A caster's steel stem turns in a plastic tower and comes out at the top, inside a hull that must stay dry. Water creeps up the stem. Design the part that keeps it out of the hull.

Heights count from the tower's top face. The tower is 19.0 mm across there and 19.2 mm at 6 mm below. Ribs join it from 8 mm below. On top lies a bush flange, 18 mm across and 1 mm high. The stem rises to 15 mm, carries a 16 mm clip that reaches 10 mm, and ends in a magnet. It turns freely and can drop by 8 mm. A circuit board lies 19 mm up and reads the magnet through your part.

There is no pressure, only damp and dirt. 50,000 a year.

Rather than seal a stem that turns and drops, I let the water come up and shut it in under a closed cap. Nothing rubs, so the stem still falls freely.

The cap is compression moulded in EPDM. Its bore is about 18.6 mm at the foot, against a tower of 19.2 mm, so it is stretched by some 3% and grips without glue or clip. It reaches 6 mm down the tower and stops 2 mm above the ribs.

Inside, the bore of at least 18.1 mm clears both the 16 mm clip and the bush flange. The ceiling lies 16 mm up, 1 mm over the magnet. The top is only 1.6 mm thick, which keeps the magnet close to its sensor. It ends 17.6 mm up, 1.4 mm under the board, so the board stops the cap from working its way off.

The model, in CadQuery:

```python
"""Stem cap. Stretched over the caster's tower, it keeps out what creeps up the stem; the lift sensor's board keeps it on.

z counts from the ground, so the tower's top face lies at z = 152.
"""

import cadquery as cq

STEM_TOP = 167
TOWER_TOP = 152

foot, top = TOWER_TOP - 6, STEM_TOP + 1
cap = (
    cq.Workplane("XZ")
    .polyline([(9.3, foot), (11.2, foot), (10.8, top + 1.6), (0, top + 1.6), (0, top), (9.05, top)])
    .close()
    .revolve(360, (0, 0), (0, 1))
)
cap = cap.edges("%CIRCLE").edges(cq.selectors.RadiusNthSelector(0)).fillet(0.5)
cap = cap.faces(">Z").edges("%CIRCLE").fillet(1.5)

result = cap
```
